- Meters, shuts off and mixes two process gases for a plasma source, and passes nitrogen to a regulator.
- Datum: middle of the lower front edge; x right, y back, z up. The deck is at z 0, with M4 nuts at (-13, 10) and (34, 85).
- Three supply lines, 1 to 2 bar, on G1/8 fittings. They stay connected while the rear panel, outer face at y 136.5, comes off.
- Two flow controllers on top, 28.5 wide: ports at y 32.1 and 111.9, M4 screws 10.9 to either side of each.
- Two screw-in valves in front: M20x1, 27 hexagon; the tip closes a 3 mm orifice 12 deep.
- Mixed gas leaves forward at x 34, z 11.5, by a G1/8 fitting.
- Regulator: G1/8, on top at (34, 115), behind a screw-in M4 orifice.
- Room: x ±52.
- Clean, dry oxygen; 60 a year. All in mm.

Piped singly, two controllers and two valves would need a tube joint at every port, each a possible leak. I drill all passages into one block of 6061, 94 x 137 x 34 mm, and leave it bare and washed, so no coating can flake into the oxygen.

Each lane runs straight from the rear inlet through the controller to the valve's seat. The lanes are 34 mm apart, which leaves 5.5 mm between controllers. They lie 18 mm above the deck, because the corners of a 27 mm hexagon swing on a 15.6 mm radius when a valve is screwed in.

From each valve a 2.5 mm passage, 6.5 mm lower, leads to a 6 mm cross gallery. This passes 2 mm below the valves' orifices. It is drilled from the right side, where a G1/8 thread takes a plug.

Nitrogen has its own short passage at x 34, threaded M4 for its orifice. The rear face stands 0.5 mm outside the panel, so the panel comes off past the fittings.

The model, in CadQuery:

```python
"""Gas block."""

import cadquery as cq

SIDES = (-1, 1)
G18, G14, N_THREAD = 9.728, 13.157, 15.88  # ISO 228 G1/8 and G1/4; 5/8-24 of an N jack
PITCH = {2: 0.4, 2.5: 0.45, 3: 0.5, 4: 0.7, 5: 0.8, 6: 1, 8: 1.25, 10: 1.5, 20: 1, 30: 1.5, G18: 0.907, G14: 1.337, N_THREAD: 1.058}
CORE = {2: 1.6, 3: 2.5, 4: 3.3, 5: 4.2, 6: 5, 10: 8.5, 20: 19, 30: 28.5, G18: 8.8, G14: 11.8}
CLEAR = {2: 2.2, 3: 3.4, 4: 4.5, 5: 5.5, 6: 6.6, 8: 9}
PORT_DEPTH = 10  # full thread of a G1/8 port
RESTRICTOR_THREAD = 5
SMALL_VALVE = (20, 8, 13, 4, 1, 3, 1)
SIDE_PASSAGE, SIDE_PASSAGE_D, VALVE_LEAD = 6.5, 2.5, 0.3
GAS_W, GAS_L, GAS_H = 94, 137, 34  # its rear face shows in a notch of the rear panel, which comes off with the gas lines on
GAS_LANES, PURGE_LANE, LANE_Z, LANE_D = (-30, 4), 34, 18, 4
MIX_Y, MIX_Z, MIX_D, PURGE_Y = 22, LANE_Z - SIDE_PASSAGE, 6, 115
MFC_Y = 72
MFC_PORTS = 79.8
MFC_SCREW = 10.9
MFC_BORE = 4.6
MFC_SEAT = (7.4, 0.6)
GAS_SCREWS = [(-13, 10), (PURGE_LANE, 85)]
PURGE_JET_DEPTH = 13

# Faces of the block, each with its normal pointing into the material
REAR = cq.Plane.named("XZ", (0, GAS_L, 0))  # points are (x, z)
FRONT = cq.Plane.named("ZX", (0, 0, 0))  # points are (z, x)
TOP = cq.Plane.named("YX", (0, 0, GAS_H))  # points are (y, x)
RIGHT = cq.Plane.named("ZY", (GAS_W / 2, 0, 0))  # points are (z, y)
BOTTOM = cq.Plane.named("XY", (0, 0, 0))  # points are (x, y)


def drill(body, face, points, d, depth):
    return body.cut(cq.Workplane(face).pushPoints(points).circle(d / 2).extrude(depth))


def tap(body, face, points, d, depth):
    """Blind threads; the core hole runs three pitches deeper."""
    body = drill(body, face, points, d, depth)
    return drill(body, face, points, CORE[d], depth + 3 * PITCH[d])


def lead_in(body, face, points, d, size):
    cone = cq.Solid.makeCone(d / 2 + size, d / 2, size)
    return body.cut(cq.Workplane(face).pushPoints(points).eachpoint(lambda loc: cone.moved(loc), True))


def valve_cavity(body, face, points, valve, orifice_depth):
    """Tapped cavities with a lead-in and a raised seat, for screw-in solenoid valves."""
    thread, length, depth, seat, seat_h, orifice, _ = valve
    body = drill(body, face, points, thread, length + 1.5 * PITCH[thread])
    body = lead_in(body, face, points, thread, VALVE_LEAD)
    body = drill(body, face, points, CORE[thread], depth)
    body = body.union(
        cq.Workplane(face).workplane(offset=depth - seat_h).pushPoints(points).circle(seat / 2).extrude(seat_h)
    )
    return drill(body, face, points, orifice, orifice_depth)


mfc_ports = [(MFC_Y + s * MFC_PORTS / 2, x) for x in GAS_LANES for s in SIDES]

body = cq.Workplane("XY").box(GAS_W, GAS_L, GAS_H, centered=(True, False, False))

# Each feed: rear inlet, flow controller, seat, side passage, mixing gallery, front outlet
inlets = [(x, LANE_Z) for x in (*GAS_LANES, PURGE_LANE)]
body = tap(body, REAR, inlets, G18, PORT_DEPTH)
body = drill(body, REAR, inlets[:-1], LANE_D, GAS_L - MFC_Y - MFC_PORTS / 2)
body = drill(body, TOP, mfc_ports, MFC_BORE, GAS_H - LANE_Z + LANE_D)
body = drill(body, TOP, mfc_ports, *MFC_SEAT)
body = tap(body, TOP, [(y, x + s * MFC_SCREW) for y, x in mfc_ports for s in SIDES], 4, 11)
body = valve_cavity(body, FRONT, [(LANE_Z, x) for x in GAS_LANES], SMALL_VALVE, MFC_Y - MFC_PORTS / 2)
body = drill(body, FRONT, [(MIX_Z, x) for x in GAS_LANES], SIDE_PASSAGE_D, MIX_Y)
body = drill(body, RIGHT, [(MIX_Z, MIX_Y)], MIX_D, GAS_W / 2 - GAS_LANES[0] + 3)
body = tap(body, RIGHT, [(MIX_Z, MIX_Y)], G18, PORT_DEPTH)
body = drill(body, FRONT, [(MIX_Z, PURGE_LANE)], LANE_D, MIX_Y)
body = tap(body, FRONT, [(MIX_Z, PURGE_LANE)], G18, PORT_DEPTH)

# Backfill gas: rear inlet, restrictor, top outlet
body = drill(body, REAR, inlets[-1:], CORE[4], GAS_L - PURGE_Y)
body = drill(body, REAR, inlets[-1:], 4, PURGE_JET_DEPTH + RESTRICTOR_THREAD)
body = tap(body, TOP, [(PURGE_Y, PURGE_LANE)], G18, PORT_DEPTH)
body = drill(body, TOP, [(PURGE_Y, PURGE_LANE)], MFC_BORE, GAS_H - LANE_Z + LANE_D)
body = drill(body, BOTTOM, GAS_SCREWS, CLEAR[4], GAS_H)

result = body
```
